Background: a thin-walled plastic petrol tank lies in a round aluminium pod. Pads between the two carry it sideways and downward.

Requirements, in mm, with angles from the top of the pod:
- Pod inside radius 177.5.
- Tank radius 170 at its welded seam, shrinking by 3° of draft toward both ends. Its flank is round from about 36° to 158°.
- A welding flange stands out 4 at the seam and must stay free. The pad's middle lies 80 from the seam.
- Four pads per tank, two on each side. Two of them are pushed in after the tank, and must come out again to free it.
- A full tank weighs 20 kg; limit load 5 g.
- Contact with petrol and its vapour; constant engine vibration.
- Sixteen a year.

At the pad's middle the tank's radius is 170 − 80 × tan 3° = 165.8 mm, which leaves a gap of 11.7 mm. A 12 mm strip, bonded to the pod with a 0.1 mm glue line, is squeezed by 0.4 mm there. That holds the tank without denting its wall, and the strip can still be pushed in afterwards. The two late pads sit on peelable sealant instead of glue, as the tank's flange can't pass them.

Closed-cell nitrile sponge suits the job: it resists petrol and doesn't soak it up. I cut it flat with a knife and let it bend to the pod, so there is no mould to pay for. It must not be cut by laser: nitrile sponge is often blended with PVC, which gives off hydrogen chloride when it burns.

The strip is 30 mm wide and spans 120°, nearly the whole round flank. At 5 g the tank presses with 980 N. The lower parts of four pads offer about 13,000 mm² seen from above, so the pressure is about 75 kPa. The flange has only 3.5 mm of room to the pod, so the sponge must be a firm grade, which takes at least 120 kPa at 25% squeeze (3 mm). The pads are squeezed most at the bottom and hardly at the sides, which leaves about 8,900 mm² to resist sinking. The tank then sinks by 980 × 3 / (0.12 × 8,900) = 2.8 mm. A soft grade of 50 kPa would let it sink 6.6 mm, and the flange would strike the pod. With 30 mm of width, the near edge stays 65 mm from the seam, well clear of its flange.

CAD program (CadQuery, mm):

```python
"""Tank pad. The pod's axis is z. The strip's middle, 100 degrees from the pod's top, points to +x; z = 0 is halfway across its width."""

import cadquery as cq

GLUE = 0.1  # bond line
POD_R = 178
SHELL_T = 0.5
PAD_W = 30
PAD_T = 12
PAD_ANGLES = (40, 160)
BORE_R = POD_R - SHELL_T - GLUE

span = PAD_ANGLES[1] - PAD_ANGLES[0]

result = (
    cq.Workplane("XZ")
    .moveTo(BORE_R - PAD_T / 2, 0)
    .rect(PAD_T, PAD_W)
    .revolve(span, (0, 0, 0), (0, 1, 0))
    .rotate((0, 0, 0), (0, 0, 1), -span / 2)
)
```
